This plate closes the top of a toy robot's torso and, in the kit's other form, is the visible cab side of a rover; 20,000 are needed a year. Measured from the midpoint between the shoulder axes, with y to the back, it carries 20 mm journals with 23 mm flanges at x = ±50, y = 0 and at x = 0, y = 20.4, it takes 3 mm walls at x = ±24.5 whose posts run from 3 to 13.5 mm before and behind the middle journal, and it meets a chest plate 68 mm wide that fills y = -3.5 to -0.5. The journals are 3.25 mm long behind their flanges and turn dry indoors, with about 8 N sideways on the middle one and 6 N on each outer one.

Everything that this plate does lies in one plane, so it is laser-cut from 3 mm MDF, which leaves 0.25 mm of end play behind the journals' flanges. The three holes are 20.3 mm, for 0.3 mm of running play. Pressure is no concern: 8 N over 20 × 3 mm is 0.13 MPa.

The outer holes sit in round eyes of 28.5 mm. That leaves a ring 4.1 mm wide and gives the 23 mm flanges a full face to run on. Four slots of 3.25 × 10.75 mm take the wall posts with 0.25 mm of play each way. The front edge is cut back 3 mm over a width of 69 mm, so the chest plate lies in it with 0.5 mm free at each end.

Behind the bearings the outline rises to a flat roof at y = 66.5. Windows and three louvres make it read as a cab side.

The model, in build123d:

```python
"""Shoulder plate."""

from math import sqrt
from build123d import *

THIN = 3
PLAY = 0.25                     # a slot over its tab
SLOT = THIN + PLAY
RUN = 0.3                       # a hole over its moulded journal
MODULE = 2.25
GEAR_TEETH, PINION_TEETH = 36, 12
CENTRES = MODULE * (GEAR_TEETH + PINION_TEETH) / 2
LEG_X = 50                      # legs and shoulders, each side of the middle
SHAFT_Y = sqrt(CENTRES**2 - LEG_X**2)   # main shaft, behind the legs
WALL_X = 24.5
FRONT_Y = -0.5                  # back of the chest plate
CHEST_Y = FRONT_Y - THIN        # its face
WALL_END = SHAFT_Y - FRONT_Y    # both ends of a side wall, from the main shaft
BACK_Y = SHAFT_Y + WALL_END
END_POST_IN, END_POST = 3, 13.5     # edges of the end posts, from the main shaft
EYE_D, JOURNAL_D = 28.5, 20
FENDER_X, BONNET_Y, ROOF_Y = 55.5, BACK_Y + THIN, 66.5
CAB = [(LEG_X, CHEST_Y), (LEG_X + 1, 19, 1), (FENDER_X, 21, 1), (FENDER_X, BONNET_Y, 1), (26, BONNET_Y, 2), (10, ROOF_Y, 3),
       (-31, ROOF_Y, 3), (-35, 59, 1), (-41, 37, 5), (-41, 16, 5), (-LEG_X, 13), (-LEG_X, CHEST_Y)]
FENDER_WINDOW = [(31, 39.5, 0.5), (50, 39.5, 1), (50, 28, 1), (38, 28, 1)]
CAB_WINDOW = [(-24, 47.5, 1), (-19, BONNET_Y, 2), (-3.5, BONNET_Y, 1), (-1, 57, 1), (-17, 57, 3)]
QUARTER_WINDOW = [(2.5, BONNET_Y, 1), (14, BONNET_Y, 0.5), (4.5, 57, 0.5)]
LOUVRES, LOUVRE = [(-38, 45.5), (-36.5, 50.5), (-35, 55.5)], (10, 2.2)
COLLARBONE_X = 34


def outline(*corners):
    """A face through these corners."""
    face = Face(Wire.make_polygon([c[:2] for c in corners]))
    for x, y, radius in (c for c in corners if len(c) == 3):
        face = face.fillet_2d(radius, [face.vertices().sort_by_distance((x, y, 0))[0]])
    return face if face.normal_at().Z > 0 else -face


def box(x0, y0, x1, y1):
    return [(x0, y0), (x1, y0), (x1, y1), (x0, y1)]


def cab_side(chest_half):
    """The plate without its cab windows: two eyes, the main bearing, slots for the walls, the fender window and the louvres."""
    with BuildSketch() as side:
        add(outline(*CAB))
        add(outline(*box(-chest_half, CHEST_Y, chest_half, FRONT_Y)), mode=Mode.SUBTRACT)
        with GridLocations(2 * LEG_X, 0, 2, 1):
            Circle(EYE_D / 2)
        with Locations((-LEG_X, 0), (LEG_X, 0), (0, SHAFT_Y)):
            Circle((JOURNAL_D + RUN) / 2, mode=Mode.SUBTRACT)
        with Locations((0, SHAFT_Y)):
            with GridLocations(2 * WALL_X, END_POST + END_POST_IN, 2, 2):
                Rectangle(SLOT, END_POST - END_POST_IN + PLAY, mode=Mode.SUBTRACT)
        add(outline(*FENDER_WINDOW), mode=Mode.SUBTRACT)
        with Locations(*LOUVRES):
            SlotOverall(*LOUVRE, mode=Mode.SUBTRACT)
    return side.sketch


with BuildPart() as plate:
    with BuildSketch():
        add(cab_side(COLLARBONE_X + 0.5))
        add(outline(*CAB_WINDOW), mode=Mode.SUBTRACT)
        add(outline(*QUARTER_WINDOW), mode=Mode.SUBTRACT)
    extrude(amount=THIN)

result = plate.part
```
